This shaft takes a belt pulley's torque into the wave generator of a robot's elbow reducer. Heights are from the reducer's back face, positive toward the pulley.

1. Two ball bearings, 15 × 28 × 7 mm, lie from -13 to -6 mm and from -0.5 to 6.5 mm. Between them the housing's bore is 24 mm.
2. The wave generator's bore is 14 mm with a flat 1.2 mm deep. It runs from -13 to -23 mm and ends in a 3 mm web with an M5 clearance hole.
3. The pulley has the same bore and flat, from 6.5 to 16 mm, and a 2 mm web with an M5 clearance hole.
4. Peak torque is 3.1 N m, at up to 4,050 rpm. The belt pulls with 97 N, about 10 mm outside the outer bearing's middle.
5. The inner end runs in grease.
6. 400 shafts a year.

The bores set the diameters here; strength doesn't. On the 14 mm ends, even with flat and thread cut in, 3.1 N m makes less than 10 MPa of shear, and the belt's pull less than 5 MPa of bending. C45 without hardening is enough, turned in a collet from both ends of 20 mm bar.

The shaft is 39 mm long. The bearing seats are 15 mm with a light press. Between them an 18 mm collar, 5.5 mm long, spaces the inner rings and touches nothing else. Both ends step down to just under 14 mm, so the bearings slide over them before they reach their seats. Each step lies 0.1 mm inside its bearing's face, so it can't hold the pulley or the wave generator off.

A milled flat at each end carries the torque. An M5 thread 9.5 mm deep in each end takes the screw that draws its part on.

The part in CadQuery (millimetres):

```python
"""J3 input shaft."""

import math
import cadquery as cq

PLAY = 0.02
SNUG = 0.008
PRONG_FLOOR = 70
PITCH = {3: 0.5, 4: 0.7, 5: 0.8, 6: 1, 8: 1.25, 10: 1, 16: 1.5}
SERVO_400_SHAFT_L = 25
HAT_25_LENGTH = 34
HAT_25_RING = 19
HAT_25_HUB_TOP = 21
HAT_25_BORE = 14
HAT_25_SHAFT_END = 11
J3_INPUT_BEARING = (15, 28, 7)


def spun(profile):
    """A solid of revolution about z through (radius, height) corners."""
    return cq.Workplane("XZ").polyline(profile).close().revolve(360, (0, 0, 0), (0, 1, 0))


def tapped_hole(m, thread):
    """The cutter of a blind tapped hole, going down from the origin."""
    r, depth = round(m - PITCH[m], 1) / 2, thread + 2 * PITCH[m]
    point = r * math.tan(math.radians(31))
    return spun([(0, 0), (m / 2, 0), (m / 2, -thread), (r, -thread), (r, -depth), (0, -depth - point)])


FLAT = {8: 0.7, 14: 1.2}  # depth of the driving flat on a shaft of that size
J3_BACK = PRONG_FLOOR + HAT_25_RING  # the reducer's ring and the input housing lie one over the other in the same bore
J3_HOUSING_T = 6.5
J3_PLATE_Y = 80
J3_PULLEY_Y = J3_BACK + J3_HOUSING_T
J3_PULLEY_BORE = J3_PLATE_Y + SERVO_400_SHAFT_L - J3_PULLEY_Y


def fit(d):
    """The radius of a pilot that slips into a bore of that size."""
    return (d - PLAY) / 2


def input_seats(flange_t, bearing):
    """An input housing stands on its reducer's back. Gives where its hub ends and where the rib between its bearings starts and ends."""
    low = HAT_25_HUB_TOP - HAT_25_LENGTH
    return low, low + bearing[2], flange_t - bearing[2]


def input_shaft(flange_t, bearing, collar, pulley_bore, m, thread):
    """A shaft in its housing's coordinates: a collar between the bearings, and a flat and a tapped hole at each end."""
    low, rib_low, rib_top = input_seats(flange_t, bearing)
    end, top = HAT_25_SHAFT_END - HAT_25_LENGTH, flange_t + pulley_bore
    d, r, seat = HAT_25_BORE, fit(HAT_25_BORE), (bearing[0] + SNUG) / 2
    seat_low, seat_top = low + 0.1, flange_t - 0.1
    c = 0.3

    shaft = spun([
        (0, end), (r - c, end), (r, end + c), (r, seat_low),
        (seat - c, seat_low), (seat, seat_low + c), (seat, rib_low),
        (collar / 2, rib_low), (collar / 2, rib_top),
        (seat, rib_top), (seat, seat_top - c), (seat - c, seat_top),
        (r, seat_top), (r, top - c), (r - c, top), (0, top),
    ])

    for z0, z1 in [(end, seat_low), (seat_top, top)]:
        flat = (
            cq.Workplane("XY")
            .box(d, 2 * d, z1 - z0, centered=(False, True, False))
            .translate((d / 2 - FLAT[d], 0, z0))
        )
        shaft = shaft.cut(flat)

    hole = tapped_hole(m, thread)
    return (
        shaft
        .cut(hole.rotate((0, 0, 0), (1, 0, 0), 180).translate((0, 0, end)))
        .cut(hole.translate((0, 0, top)))
    )


result = input_shaft(J3_HOUSING_T, J3_INPUT_BEARING, 18, J3_PULLEY_BORE, 5, 9.5)
```
